Each front wheel of a small classroom truck turns in this piece, which swivels to steer it. Take the point where the wheel's horizontal axis meets the vertical steering axis as datum. The wheel's hub face is 8 mm outboard and a retaining bush starts 8.05 mm inboard, both on a 4.75 mm cross axle that must spin freely. A second cross axle of the same size stands on the steering axis, must turn with the piece, and enters a bearing beam whose underside is 15.6 mm up. The steering rod's pivot, a vertical cross axle, is 16 mm ahead; the rod's top face lies 0.6 mm below the datum. The rod can push sideways with 20 N, and the wheel carries 2 N. One shape should serve left and right, 20,000 a year in all.

One horizontal and two upright axles meet here, so the piece is a sleeve, an upright barrel and an arm in one ABS moulding. It is symmetrical about the arm, which lets one mould serve both sides.

The sleeve is 15.8 mm long, leaving 0.1 mm at the hub and 0.15 mm at the bush, and its 4.9 mm bore gives the axle 0.15 mm of play. The barrel stops at 15.5 mm, just under the bearing. Its cross socket is 12 mm deep but grips only over the last 2 mm; above that it is drafted so the core can leave. A floor of 1.05 mm separates it from the wheel's bore.

The arm is 7.4 x 7.8 mm, with a cross hole at 16 mm and a pin hole at 8 mm. At that pin hole, 20 N x 8 mm on about 46 mm³ gives 3.5 MPa in bending. The rod pushes 8 mm below the arm's mid-height, so it also twists the arm with 160 N mm; the walls beside the hole, 1.25 mm thick and 6.15 mm apart, take that as 26 N each, about 3 MPa of shear. ABS bears both together. The mould parts through the sleeve, and a slide from each end forms the bore.

CAD program (CadQuery, mm):

```python
"""Knuckle. A sleeve for the wheel's axle, a barrel over its middle for the kingpin, and an arm ahead. It fits either side."""

import math
import cadquery as cq

GRID = 8
BEAM_W = 7.4
BEAM_T = 7.8
HOLE_D, CBORE_D, CBORE_DEEP, LEAD_IN = 4.9, 6.2, 0.8, 0.1
AXLE_D, AXLE_RIB = 4.75, 1.8  # 4.8 less running play
GRIP, WAIST = 0.02, 1.0  # a cross hole is GRIP smaller along its waist and free elsewhere: 15 to 35 N by hand, 14 MPa in a bush; the cores are fitted to 0.01
DRAFT = 0.6
STEER_ARM = 2 * GRID
KNUCKLE_SLEEVE, KNUCKLE_H, KNUCKLE_ARM_Z = 15.8, 15.5, 3.5  # the sleeve's length, then two heights above the wheel's axis, which meets the kingpin's
SLOPE = math.tan(math.radians(DRAFT))


def turned(*outline):
    """A solid of revolution about z from (radius, z) corners."""
    return cq.Workplane("XZ").polyline(outline).close().revolve(360, (0, 0, 0), (0, 1, 0))


def post(d, start, end, draft=DRAFT):
    """A drafted round boss or core pin along z, d across at its free end."""
    root = d / 2 + abs(end - start) * math.tan(math.radians(draft))
    return turned((0, start), (root, start), (d / 2, end), (0, end))


def pin_hole(thick=BEAM_T):
    """The counterbored pin hole through a beam, about z."""
    r, face = HOLE_D / 2, thick / 2
    floor = face - CBORE_DEEP
    half = [(r + floor * SLOPE, floor - LEAD_IN), (r + floor * SLOPE + LEAD_IN, floor), (CBORE_D / 2 - 0.02, floor), (CBORE_D / 2, face)]
    return turned((0, -face), *[(a, -z) for a, z in half[::-1]], (r, 0), *half, (0, face))


def funnel(d, face, way, size=0.3):
    """The lead-in of a hole that starts at z = face and runs up (way 1) or down (-1)."""
    return turned((0, face), (d / 2 + size, face), (d / 2 - 0.1, face + way * (size + 0.1)), (0, face + way * (size + 0.1)))


def cross(plane, tips, rib):
    """A cross with round tips, drawn on a workplane."""
    r, a = tips / 2, rib / 2
    b = math.sqrt(r**2 - a**2)
    return (
        plane.moveTo(b, -a)
        .threePointArc((r, 0), (b, a))
        .lineTo(a, a)
        .lineTo(a, b)
        .threePointArc((0, r), (-a, b))
        .lineTo(-a, a)
        .lineTo(-b, a)
        .threePointArc((-r, 0), (-b, -a))
        .lineTo(-a, -a)
        .lineTo(-a, -b)
        .threePointArc((0, -r), (a, -b))
        .lineTo(a, -a)
        .close()
    )


def cross_seat(plane, wider=0):
    """The section of a cross hole at its waist, or so much wider."""
    return cross(plane, AXLE_D - GRIP + wider, AXLE_RIB - GRIP + wider)


def cross_mouth(face, deep):
    """The drafted part of a cross hole, from its waist up to z = face."""
    waist = cross_seat(cq.Workplane("XY", origin=(0, 0, face - deep)))
    return cross_seat(waist.workplane(offset=deep), 2 * deep * SLOPE).loft(ruled=True)


def axle_hole(low=-BEAM_T / 2, high=BEAM_T / 2):
    """The cross hole along z: drafted from both faces to the waist that grips, with a lead-in."""
    deep = (high - low - WAIST) / 2
    bottom = cq.Workplane("XY", origin=(0, 0, low))
    hole = cross_seat(bottom, 2 * deep * SLOPE).extrude(deep, taper=DRAFT)
    hole = hole.union(cross_mouth(high, deep))
    for face, way in ((low, 1), (high, -1)):
        hole = hole.union(turned((0, face), (2.0, face), (1.1, face + way * 0.5), (0, face + way * 0.5)))
    seat = cross_seat(cq.Workplane("XY", origin=(0, 0, low))).extrude(high - low)
    return hole.union(seat)


def knuckle_bore():
    """The plain bearing of the wheel's axle, along y."""
    r, end = HOLE_D / 2, KNUCKLE_SLEEVE / 2
    bore = turned((0, -end), (r + 0.3, -end), (r, 0.3 - end), (r, end - 0.3), (r + 0.3, end), (0, end))
    return bore.rotate((0, 0, 0), (1, 0, 0), 90)


knuckle = cq.Workplane("XZ").circle(BEAM_T / 2).extrude(KNUCKLE_SLEEVE / 2, both=True)
knuckle = knuckle.union(post(BEAM_W, 0, KNUCKLE_H))
arm_length = STEER_ARM - 2 + BEAM_W
for face in (KNUCKLE_ARM_Z - BEAM_T / 2, KNUCKLE_ARM_Z + BEAM_T / 2):
    inset = 2 * abs(face) * SLOPE
    arm = (
        cq.Workplane("XY", origin=(-STEER_ARM / 2 - 1, 0, 0))
        .slot2D(arm_length, BEAM_W)
        .workplane(offset=face)
        .slot2D(arm_length - inset, BEAM_W - inset)
        .loft(ruled=True)
    )
    knuckle = knuckle.union(arm)

# the kingpin's socket grips at its floor
grip = 2 * WAIST
knuckle = knuckle.cut(cross_seat(cq.Workplane("XY", origin=(0, 0, KNUCKLE_ARM_Z))).extrude(grip))
deep = KNUCKLE_H - KNUCKLE_ARM_Z - grip
knuckle = knuckle.cut(cross_mouth(KNUCKLE_H, deep))
knuckle = (
    knuckle.cut(funnel(3.2, KNUCKLE_H, -1, 0.4))
    .cut(knuckle_bore())
    .cut(pin_hole().translate((-GRID, 0, KNUCKLE_ARM_Z)))
    .cut(axle_hole().translate((-STEER_ARM, 0, KNUCKLE_ARM_Z)))
)

result = knuckle
```
